This part covers the sawn left end of an aluminium top rail that people handle. Take the back of the printed fabric at the rail's underside as datum: the rail's section runs from 10 mm ahead to 7 mm behind and is 22 mm high. Its end offers a pocket 5.4 mm high, centred 2.7 mm ahead and 18.5 mm up, and a rear groove 5.4 mm wide, open below, centred 3.5 mm behind at the same height. The rail's front face is a separate flap that must open with the part in place. When the rail is wound in, the groove's lip, 15.4 mm up, lands on the base, whose edge then lies 4 mm behind the datum, so nothing may hang lower behind the datum than that lip, bar a 0.8 mm wall and a small round at its root. An end plate stands 5 mm beyond the rail. It should push on by hand and survive knocks; 20,000 a year.

A soft part forgives knocks and can grip without glue, so I mould it in TPE. The plate is 2.5 mm thick, half of the room at the end, and has rounded outer edges. Its outline follows the rail but is cut away under the rear groove, so the lip can land.

Two prongs, 8 mm long, go into the fixed body and none into the flap, which stays free to open. The one in the pocket has two ring barbs, 6.0 mm across in a 5.4 mm space. It is hollow, so it can squash on the way in, and the barbs can strip from the mould. The other is a plain prong in the groove. The groove is open below, so a round prong of 5.2 mm would only stop the cap's rear from turning up: a knock that beats the barbs' grip could turn the rear down by some 10°, and its corner would then hang about 1.5 mm below the lip. So this prong is 5.4 mm square at its root, with corners rounded to 0.5 mm: its flats fill the groove and hold the cap both ways. Its underside stays 0.4 mm above the lip.

CAD program (OpenSCAD, mm):

```openscad
// Left cap.

$fn = 96;

DRAFT = 0.6;
PLAY = 0.2;  // of a running fit
RAIL_H = 22;
CAP_T = 2.5;
RAIL_FRONT = -10;
RAIL_BACK = 7;
RAIL_WALL = 0.8;
GROOVE_W = RAIL_BACK - 2 * RAIL_WALL;  // the rear groove's width, also the pocket's height
GROOVE_LIP = 15.4;  // the groove's lip lands on the base
LEG_Y = -8.2;
ANVIL_H = 3;
PRONG_L = 8;  // of the caps
PRONG_BITE = 0.3;
PRONG_H = RAIL_H - RAIL_WALL - GROOVE_W / 2;
POCKET = [-GROOVE_W / 2, PRONG_H];

core = (GROOVE_W - PLAY) / 2;
barb = GROOVE_W / 2 + PRONG_BITE;

EDGE_R = 0.6;  // round of the cap's outer face
EDGE = [for (a = [0 : 360 / $fn : 90]) EDGE_R * [1 - cos(a), 1 - sin(a)]];  // inset, height
KEY_R = 0.5;
eps = 0.01;

// A drafted boss or core along z, of diameter d at its start.
module post(d, start, end, at = [0, 0]) {
    length = abs(end - start);
    translate([at[0], at[1], start])
        mirror([0, 0, end < start ? 1 : 0])
            cylinder(h = length, r1 = d / 2, r2 = d / 2 - length * tan(DRAFT));
}

// A convex plate below z = 0 with round corners and a round lower edge.
module plate(points) {
    hull()
        for (p = EDGE)
            translate([0, 0, p[1] - CAP_T])
                linear_extrude(CAP_T - p[1])
                    offset(r = RAIL_WALL - p[0])
                        offset(delta = -RAIL_WALL)
                            polygon(points);
}

// The fillet between leg and arm, with the lower edge's round running through it.
module inner_corner() {
    translate([2 * RAIL_WALL, GROOVE_LIP - RAIL_WALL, 0])
        difference() {
            translate([-2 * RAIL_WALL, 0, -CAP_T])
                cube([2 * RAIL_WALL, 2 * RAIL_WALL, CAP_T]);
            rotate_extrude()
                polygon(concat(
                    [[0, eps], [RAIL_WALL, eps]],
                    [for (p = EDGE) [RAIL_WALL + p[0], p[1] - CAP_T]],
                    [[RAIL_WALL + EDGE_R, -CAP_T - eps], [0, -CAP_T - eps]]
                ));
        }
}

module cap() {
    // leg
    plate([
        [RAIL_FRONT, 0],
        [LEG_Y, 0],
        [RAIL_WALL, ANVIL_H - 1],
        [RAIL_WALL, RAIL_H],
        [RAIL_FRONT, RAIL_H],
    ]);
    // arm
    plate([
        [RAIL_FRONT, GROOVE_LIP],
        [RAIL_BACK, GROOVE_LIP],
        [RAIL_BACK, RAIL_H],
        [RAIL_FRONT, RAIL_H],
    ]);
    inner_corner();
}

// a hollow prong with two ring barbs grips the body
module prong() {
    translate(POCKET)
        rotate_extrude()
            polygon([
                [1, -eps],
                [core, -eps],
                [core, 1],
                [barb, 1.5],
                [core, PRONG_L / 2],
                [barb, PRONG_L / 2 + 0.5],
                [core - 0.3, PRONG_L],
                [1.1, PRONG_L],
            ]);
}

module key_slice(w, z) {
    translate([RAIL_BACK / 2, PRONG_H, z])
        linear_extrude(eps)
            offset(r = KEY_R)
                square(w - 2 * KEY_R, center = true);
}

// a plain square one fills the groove; its flats keep the cap from turning either way
module key() {
    hull() {
        key_slice(GROOVE_W, -eps);
        key_slice(GROOVE_W - 2 * PRONG_L * tan(DRAFT), PRONG_L - eps);
    }
}

union() {
    cap();
    prong();
    difference() {
        key();
        post(2.2, PRONG_L + eps, -2 * eps, [RAIL_BACK / 2, PRONG_H]);
    }
}
```
